A robot's base joint is driven through a hollow reducer, with the motor standing beside the axis. This gear passes the motor's torque to the reducer's input. Heights are in mm from the input's end face, upward.

- Input: Ø150 spigot ending at 0, Ø88 bore, six M8 threads on Ø124.
- A fixed Ø80 cable pipe runs through the middle.
- Driving pinion: module 2.5, 30 teeth, 20° pressure angle, teeth from −5 to +21, axis 170 away. The gear pair must reduce about 3.5:1.
- Room: Ø284, ceiling at +35, fasteners included.
- Torque: 11,000 Nm at the joint over 53:1, so 208 Nm at peak, in both directions; 970 rpm.
- Runs in grease; low backlash.
- 300 needed a year.

Centres of 170 mm at module 2.5 call for 136 teeth in all, so this gear has 106 and the ratio is 3.53. Its outside diameter is 270 mm, which leaves 7 mm to the wall of the room.

At 208 Nm the teeth carry 208 / 0.1325 = 1.6 kN, reversing at every change of direction. They are hobbed in 16MnCr5, case hardened and ground; grinding also holds the backlash. Each gear's teeth are 0.1 mm thin, so the pair has about 0.2 mm, which is 0.1 arc minutes at the joint.

The teeth are 24 mm wide and lie 1 mm inside the pinion's at both ends, so the pinion covers them fully. A 4 mm deep recess of Ø150 centres the gear on the input's spigot. Six M8 screws clamp it through 20 mm of steel, with their heads below the ceiling. The Ø96 bore stays 8 mm clear of the cable pipe all round.

The part in build123d (millimetres):

```python
"""Centre gear. Heights are from the robot's floor: the input's end face lies at z = 305."""

import math
from typing import NamedTuple
from build123d import *

LEAD_IN = 0.6
PLAY, PILOT_PLAY, PRESS, LIGHT_PRESS = 0.04, 0.1, 0.02, 0.012
PITCH = {3: 0.5, 4: 0.7, 5: 0.8, 6: 1, 8: 1.25, 10: 1.5, 12: 1.75, 16: 2, 20: 2.5, 24: 3}
TAP_DRILL = {3: 2.5, 4: 3.3, 5: 4.2, 6: 5, 8: 6.8, 10: 8.5, 12: 10.2, 16: 14, 24: 21}
CLEARANCE = {3: 3.4, 4: 4.5, 5: 5.5, 6: 6.6, 8: 9, 10: 11, 12: 13.5, 16: 17.5, 20: 24}
SPOT_FACE = {5: 10, 6: 16, 8: 15, 10: 18, 12: 20, 16: 26, 20: 42}
KEYS = {17: (5, 5, 16, 3, 2.3), 24: (8, 7, 28, 4, 3.3), 30: (8, 5, 18, 3.1, 2.1), 35: (10, 8, 60, 5, 3.3), 42: (8, 5, 18, 3.1, 2.1)}
SPLINES = {17: (0.7, 22), 30: (0.5, 57), 42: (0.8, 50)}
SPLINE_PLAY = 0.02
BEARINGS = {"32016": (80, 125, 29), "32010": (50, 80, 20), "N216": (80, 140, 26), "6012": (60, 95, 18), "NCF2916": (80, 110, 19),
            "6906": (30, 47, 9), "6903": (17, 30, 7), "6703": (17, 23, 4)}  # a ball bearing is pressed on one ring only, and has C3 clearance
CUP_GAP = 8
CONE_BACK = CUP_GAP / 2 + BEARINGS["32010"][2]
SEALS = {"Large seal": (80, 100, 10), "Pivot seal": (75, 100, 10), "Small seal": (60, 80, 8), "Hub seal": (55, 80, 8), "Tube seal": (42, 62, 8),
         "Yoke seal": (80, 100, 7)}
STUB_PILOT = 14
WELL_FLOOR = 149
PINION_BEARING_Z = 342
FORK_OUT = 59
DOG_THICK = 40
DOG_PIN = 45
DOG_PIN_DEEP = 50
DOG_PLAY = 1.4
CUP_D = 36
CUP_LONG = 55
LEDGE_X, LEDGE_BORE = 820, 170
HEAD_HALF = 56
RING_IN = 59
GEAR_FLOOR = 88
GEAR_FACE = 116
SUPPORT_Y = 67
TOOL_FLANGE_THICK = 34
SPURS = {
    "J1 pinion": (2.5, 30, 300, 326), "Centre gear": (2.5, 106, 301, 325),
    "J4 pinion": (2, 32, -129, -113), "J4 gear": (2, 64, -128, -114),
    "J5 pinion": (2, 32, -148, -132), "J5 gear": (2, 64, -147, -133),
    "J6 pinion": (2, 32, -174, -158), "J6 gear": (2, 40, -173, -159),
    "Wrist spur": (2.5, 30, GEAR_FLOOR + 8, GEAR_FACE - 4),
}
BACKLASH = 0.1
KEYED = {"J1 pinion": 35, "J4 pinion": 24, "J5 pinion": 24, "J6 pinion": 24, "J4 gear": 42, "J6 gear": 17, "Wrist spur": 17}
SPLINED = {"J5 gear": 30, "J5 mitre pinion": 30, "J6 mitre pinion": 17}
ROUNDS = {
    "Cable pipe": (130, [(80 - PLAY, 149), (120, 157), (80, 364), (80, 372, 75.5)], [(70, 372)]),
    "Stub shaft": (-STUB_PILOT, [(70.5, -8, 75 + PRESS), (75 + PRESS, 22), (80 + PRESS, 55.5), (92, 63)], []),
    "Link pin": (-50, [(46 - PLAY, 0.5 - CONE_BACK), (50 + PRESS, CONE_BACK), (60 - PLAY, FORK_OUT), (100, FORK_OUT + 8)], []),
    "Pin keeper": (-FORK_OUT - 8, [(100, -FORK_OUT - 2), (60 - PLAY, -CONE_BACK)], [(13.5, -53), (46, -CONE_BACK)]),
    "Link shim": (-CUP_GAP / 2, [(57, CUP_GAP / 2)], [(50.2, CUP_GAP / 2)]),  # faced to suit
    "Linkage stop": (0, [(CUP_D, CUP_LONG)], [(13.5, 15), (20, CUP_LONG)]),
    "Dog pin": (-DOG_PIN_DEEP, [(DOG_PIN - PLAY, DOG_THICK + DOG_PLAY), (64, DOG_THICK + 12)], [(13.5, DOG_THICK), (20, DOG_THICK + 12)]),
    "Neck spacer": (-287, [(94, -90)], [(86, -90)]),  # faced to suit
    "Seal plate": (LEDGE_X - 6, [(LEDGE_BORE - PILOT_PLAY, LEDGE_X), (212, LEDGE_X + 8)], [(46, LEDGE_X - 2), (SEALS["Tube seal"][1], LEDGE_X + 8)]),
    "Mitre cartridge": (35, [(58 - PLAY, HEAD_HALF), (77.5, RING_IN, 80 - PLAY), (80 - PLAY, SUPPORT_Y - 1), (80 - PLAY, SUPPORT_Y, 80 + LIGHT_PRESS),
                             (80 + LIGHT_PRESS, GEAR_FLOOR - 2), (85, GEAR_FLOOR)],
                        [(47, 44), (40, GEAR_FLOOR - 10), (26, GEAR_FLOOR - 7), (30, GEAR_FLOOR)]),
    # ISO 9409-1-200-6-M12
    "Tool flange": (-34, [(176, -26), (176, -13, 250), (250, 0)], [(60, -29), (30, -8), (125, 0)]),
    "J1 pinion": (300, [(80, 326), (68, PINION_BEARING_Z), (60 + PRESS, 361), (58, 499)], [(48, 424), (35, 499)]),
    "Centre gear": (301, [(270, 325)], [(150, 305), (96, 325)]),
    "J4 pinion": (-194, [(44, -129), (68, -113)], [(24, -158), (34, -113)]),
    "J5 pinion": (-194, [(44, -148), (68, -132)], [(24, -158), (34, -132)]),
    "J6 pinion": (-194, [(44, -174), (68, -158)], [(24, -158)]),
    "J4 gear": (-128, [(132, -114), (68, -108), (60 + PRESS, -89), (55, -78), (55, -72, 51)], [(47, -119), (42, -72)]),
    "J5 gear": (-156, [(44, -147), (132, -133), (38, -128)], [(30, -149), (27.5, -130), (31, -128)]),
    "J6 gear": (-176, [(26, -173), (84, -159), (26, -156)], [(17, -156)]),
    "Wrist spur": (GEAR_FLOOR, [(26, GEAR_FLOOR + 8), (80, GEAR_FACE - 4), (26, GEAR_FACE - 2)], [(17, GEAR_FACE - 2)]),
}
X, Y, Z = Vector(1, 0, 0), Vector(0, 1, 0), Vector(0, 0, 1)
SIDES = (-1, 1)
CUT = Mode.SUBTRACT


def on(out, x=0, y=0, z=0):
    """The plane through a point that looks along out."""
    return Plane((x, y, z), x_dir=Y if out.X else X, z_dir=out)


def spot(plane, u, v):
    """A point of the plane; u and v run along the piece's other two axes, whichever way the plane looks."""
    return plane.origin + plane.x_dir * u + (Y if plane.z_dir.Z else Z) * v


def at(plane, u, v):
    return Plane(spot(plane, u, v), x_dir=plane.x_dir, z_dir=plane.z_dir)


def polar(r, angle, centre=(0, 0)):
    return centre[0] + r * math.cos(math.radians(angle)), centre[1] + r * math.sin(math.radians(angle))


def circle_of(r, count, first=0):
    return [polar(r, first + 360 * k / count) for k in range(count)]


def between(u0, u1, v0, v1, radius=0):
    return [(u0, v0, radius), (u1, v0, radius), (u1, v1, radius), (u0, v1, radius)]


def outline(corners, plane=Plane.XY):
    """The face inside the corners, each rounded by its radius."""
    points, runs = [spot(plane, *c[:2]) for c in corners], []
    for k, corner in enumerate(corners):
        here, radius = points[k], corner[2] if len(corner) > 2 else 0
        back, ahead = (points[k - 1] - here).normalized(), (points[(k + 1) % len(points)] - here).normalized()
        half = math.radians(back.get_angle(ahead)) / 2
        leg, sag = radius / math.tan(half), radius / math.sin(half) - radius
        runs.append([here + back * leg, here + (back + ahead).normalized() * sag, here + ahead * leg] if radius else [here])
    edges = []
    for run, following in zip(runs, runs[1:] + runs[:1]):
        if len(run) > 1:
            edges.append(Edge.make_three_point_arc(*run))
        edges.append(Edge.make_line(run[-1], following[0]))
    return Face(Wire(edges))


def slab(corners, plane, high):
    """The outline, extruded from the plane."""
    return Solid.extrude(outline(corners, plane), plane.z_dir * high)


def turned(profile, plane=Plane.XY, arc=360, start=0):
    """A profile of (radius, height), revolved about the plane's normal."""
    return Solid.revolve(outline(profile, on(-Y)), arc, Axis.Z).moved(plane.location * Rot(0, 0, start))


def stepped(start, steps):
    """Steps as a line of (radius, height)."""
    line = []
    for d, end, *cone in steps:
        line += [p for p in ((d / 2, start), ((cone or [d])[0] / 2, end)) if p not in line]
        start = end
    return line


def round_profile(start, outside, inside):
    """The outside and the bore of a turned piece, both rising, with a lead-in on every outer corner."""
    outer, inner = stepped(start, outside), stepped(start, inside or [(0, outside[-1][1])])
    loop, lines = [Vector(*p) for p in outer + inner[::-1]], ([], [])
    for k, here in enumerate(loop):
        came, goes = (here - loop[k - 1]).normalized(), (loop[(k + 1) % len(loop)] - here).normalized()
        broken = here.X > 0 and came.cross(goes).Z > 0.99
        lines[k >= len(outer)].extend((p.X, p.Y) for p in ([here - came * LEAD_IN, here + goes * LEAD_IN] if broken else [here]))
    return lines[0], lines[1][::-1]


class Holes(NamedTuple):
    """Like holes that go into a plane; deep is to the end of the full diameter."""
    plane: Plane
    spots: list
    d: float
    deep: float
    tap: int = 0
    thread: float = 0
    kind: str = "drilled"  # or "flat", "reamed"

    def solids(self):
        r, mouth = self.d / 2, (self.tap or self.d) / 2
        step = [(mouth, -self.thread), (r, -self.thread)] if self.tap else []
        one = turned([(0, 1), (mouth, 1), *step, (r, -self.deep), (0, -self.deep - (0 if self.kind == "flat" else 0.6 * r))])
        return [one.moved(at(self.plane, *s).location) for s in self.spots]

    def threads(self):
        mouths = [spot(self.plane, *s) for s in self.spots if self.tap]
        return [thread(False, self.tap, PITCH[self.tap], p, p - self.plane.z_dir * self.thread) for p in mouths]


def thread(male, d, pitch, start, end):
    return {"male": male, "d": d, "pitch": pitch, "from": list(start), "to": list(end)}


def tapped(plane, spots, size, deep):
    return Holes(plane, spots, TAP_DRILL[size], deep + 2 * PITCH[size], size, deep)


class Bolts(NamedTuple):
    """A pattern of cap screws. A joint is the plane where the two pieces meet, looking toward the heads."""
    size: int
    length: int
    grip: float
    spots: list

    def clear(self, joint, sunk=0):
        """Clearance holes, under counterbores if the heads are sunk."""
        seats = [Holes(joint.offset(self.grip + sunk), self.spots, SPOT_FACE[self.size], sunk, kind="flat")] if sunk else []
        return [*seats, Holes(joint.offset(self.grip), self.spots, CLEARANCE[self.size], self.grip + 0.5)]

    def tapped(self, joint, through=0):
        return tapped(joint, self.spots, self.size, (through or self.length - self.grip) + 2 * PITCH[self.size])


class Dowel(NamedTuple):
    """The diamond pin that clocks a piloted joint; half of it stands in each piece."""
    d: int
    length: int
    spot: tuple

    def hole(self, face, through=0):
        return Holes(face, [self.spot], self.d, through or self.length / 2 + 3, kind="reamed")


def machine(features):
    """Cuts the features from the part that is being built."""
    add([solid for feature in features for solid in feature.solids()], mode=CUT, clean=False)


PIPE_SCREWS = Bolts(6, 16, 8, circle_of(51, 4, 45))
CENTRE_GEAR_SCREWS = Bolts(8, 30, 20, circle_of(62, 6))
STUB_SCREWS = Bolts(12, 100, 63 + STUB_PILOT, circle_of(26, 6))
PIN_SCREWS = Bolts(8, 20, 8, circle_of(41, 4, 45))
KEEPER_SCREW = Bolts(12, 35, 17, [(0, 0)])
SEAL_PLATE_SCREWS = Bolts(6, 16, 8, circle_of(96, 6))
CARTRIDGE_SCREWS = Bolts(6, 45, GEAR_FLOOR - HEAD_HALF, circle_of(34.5, 12, 15))
TOOL_FLANGE_BOLTS = Bolts(10, 30, 15, circle_of(48, 12, 15))
DOWELS = {  # one in each face of each reducer
    ("J1", "case"): Dowel(10, 36, (218, 0)), ("J1", "carrier"): Dowel(10, 36, polar(170, 5)),
    ("Shoulder", "case"): Dowel(10, 36, (-180, 0)), ("Shoulder", "carrier"): Dowel(10, 36, polar(133, 45)),
    ("J4", "case"): Dowel(8, 20, (134, 0)), ("J4", "carrier"): Dowel(8, 20, (96, 0)),
    ("J5", "case"): Dowel(8, 20, polar(110, 10)), ("J5", "carrier"): Dowel(8, 20, (61, 0)),
    ("J6", "case"): Dowel(8, 20, (-94, 0)), ("J6", "carrier"): Dowel(8, 20, (56, 0)),
}


def grease_port(plane, spots, deep):
    """M10 ports into a grease room."""
    return Holes(plane, spots, TAP_DRILL[10], deep, 10, 13)


TOOL_FLANGE_BACK = on(Z, z=-TOOL_FLANGE_THICK)
STUB_PORT = grease_port(on(-Z, z=-STUB_PILOT), [(0, 0)], STUB_SCREWS.grip + 1)
ROUND_HOLES = {
    "Cable pipe": PIPE_SCREWS.clear(on(Z, z=WELL_FLOOR)),
    "Stub shaft": [*STUB_SCREWS.clear(on(Z, z=-STUB_PILOT)), STUB_PORT],
    "Seal plate": SEAL_PLATE_SCREWS.clear(on(Z, z=LEDGE_X)),
    "Link pin": [*PIN_SCREWS.clear(on(Z, z=FORK_OUT)), KEEPER_SCREW.tapped(on(-Z, z=-50))],
    "Mitre cartridge": CARTRIDGE_SCREWS.clear(on(Z, z=HEAD_HALF)),
    "Centre gear": CENTRE_GEAR_SCREWS.clear(on(Z, z=305)),
    # ISO 9409-1-200-6-M12 with its dowel hole, and the threads of ISO 9409-1-160-11-M10
    "Tool flange": [*TOOL_FLANGE_BOLTS.clear(TOOL_FLANGE_BACK, 11), Holes(on(Z), circle_of(100, 6, 30), TAP_DRILL[12], 27.5, 12, 27),
                    Holes(on(Z), [(100, 0)], 12, 27, kind="reamed"), tapped(on(Z), circle_of(80, 12)[1:], 10, 18),
                    DOWELS["J6", "carrier"].hole(on(Z, z=-8), TOOL_FLANGE_THICK - 7)],
}


def make_turned(name):
    with BuildPart() as part:
        outer, inner = round_profile(*ROUNDS[name])
        with BuildSketch(Plane.XZ):
            Polygon(*outer, *inner[::-1], align=None)
        revolve(axis=Axis.Z)
        if name in ROUND_HOLES:
            machine(ROUND_HOLES[name])
    return part.part


def flank(module, teeth, backlash=BACKLASH, addendum=1):
    """One flank of a 20 degree involute tooth from root to tip, as (radius, angle from the tooth's middle)."""
    pitch, pressure = module * teeth / 2, math.radians(20)
    base, root, tip = pitch * math.cos(pressure), pitch - 1.25 * module, pitch + addendum * module
    at_base = (math.pi * module / 2 - backlash) / (2 * pitch) + math.tan(pressure) - pressure
    low = max(base, root)
    radii = [root] * (root < base) + [low, (low + tip) / 2, tip]
    return [(r, math.degrees(at_base - math.tan(roll := math.acos(min(base / r, 1))) + roll)) for r in radii]


def gear_outline(module, teeth, *form):
    edges, points = [], flank(module, teeth, *form)
    for k in range(teeth):
        rising, falling = ([Vector(*polar(r, 360 * k / teeth + side * a)) for r, a in points] for side in SIDES)
        for run in (rising, falling):
            edges += [Edge.make_three_point_arc(*run[-3:])] + [Edge.make_line(*run[:2])] * (len(run) > 3)
        edges += [Edge.make_line(rising[-1], falling[-1]), Edge.make_line(falling[0], polar(points[0][0], 360 * (k + 1) / teeth - points[0][1]))]
    return Wire(edges)


def keyway(d, start, end):
    wide, _, _, _, deep = KEYS[d]
    return slab(between(0, d / 2 + deep, -wide / 2, wide / 2), on(Z, z=start), end - start)


def spline_outline(d):
    """What a broach takes from a splined hub."""
    return gear_outline(*SPLINES[d], -SPLINE_PLAY, 1.2)


def spline_bore(d, start, end):
    return Solid.extrude(Face(spline_outline(d)).moved(Pos(0, 0, start)), Z * (end - start))


name = "Centre gear"

module, teeth, start, end = SPURS[name]
with BuildPart() as part:
    add(make_turned(name))
    extrude(Face(Wire.make_circle(module * teeth), [gear_outline(module, teeth)]).moved(Pos(0, 0, start)), end - start, Z, mode=CUT)
    if name in KEYED:
        add(keyway(KEYED[name], ROUNDS[name][0], ROUNDS[name][1][-1][1]), mode=CUT)
    if name in SPLINED:
        add(spline_bore(SPLINED[name], ROUNDS[name][0], ROUNDS[name][1][-1][1]), mode=CUT)

result = part.part
```
